The deck of our die cart climbs a mast on rollers. On each side an upright cheek plate, 25 thick, holds two roller stubs, and under load it twists between them. One roller of each pair then carries nearly everything. Please design a stiffener against this; 24 a year.

Datum: x outward from the cart's centre, y from its front, z from the floor with the deck raised. The cheek's inner face is at x 370, from y 1,308 to 1,490. The stubs have 70 mm collars from x 334 to 370, centred at y 1,403.7, z 400 and at y 1,402.3, z 1,080. The rollers lie inward of x 334.

The mast's flanges reach out to x 358, with their inner faces at y 1,348 and 1,458. Your part travels between them.

Each roller pair pushes with up to 47 kN at x 304, the upper and lower pair in opposite directions.

Each pair's force acts 78.5 mm inward of the cheek's middle, so it twists the plate with 47 x 0.0785 = 3.7 kN m. The other stub twists it back, and the cheek between them winds up. A plate's torsional stiffness grows with the cube of its thickness, so material laid flat on the cheek helps most.

I use a bar of S355, 100 wide and 25 thick, welded to cheek and stubs. Over its width this doubles the thickness to 50 mm. It leaves about 5 mm to each mast flange and 11 mm to the rollers.

Both ends are cut as saddles of 70.4 mm diameter that fit round the collars. They locate the bar without a jig, and let the welds pass the twist straight from stub to stub. The saddles follow the 1.4 mm offset between the two stubs. Laser cutting gives outline and saddles in one pass.

CAD program (CadQuery, mm):

```python
"""Cheek bar, drawn lying flat: x here is the cart's y, y here is the cart's z, and the thickness, which lies along the cart's x, rises from z = 0."""

import cadquery as cq

HEAVY = 25
SIDES = (1, -1)
MAST_Y = 1403
MAST_PLAY = 1.5
MAST_ROLLERS = [(MAST_Y + way * (MAST_PLAY - 0.1) / 2, z) for way, z in zip(SIDES, (400, 1080))]  # the deck hangs level with its rollers on the loaded flanges
STUB_COLLAR = 70
STUB_PLAY = 0.4
CHEEK_BAR_W, CHEEK_BAR_END = 100, 20  # a bar from stub to stub runs inside each channel and keeps the cheek from twisting

(_, low), (_, high) = MAST_ROLLERS
collars = cq.Workplane("XY").pushPoints(MAST_ROLLERS).circle((STUB_COLLAR + STUB_PLAY) / 2).extrude(HEAVY)

result = (
    cq.Workplane("XY")
    .moveTo(MAST_Y, (low + high) / 2)
    .rect(CHEEK_BAR_W, high - low - 2 * CHEEK_BAR_END)
    .extrude(HEAVY)
    .cut(collars)
)
```
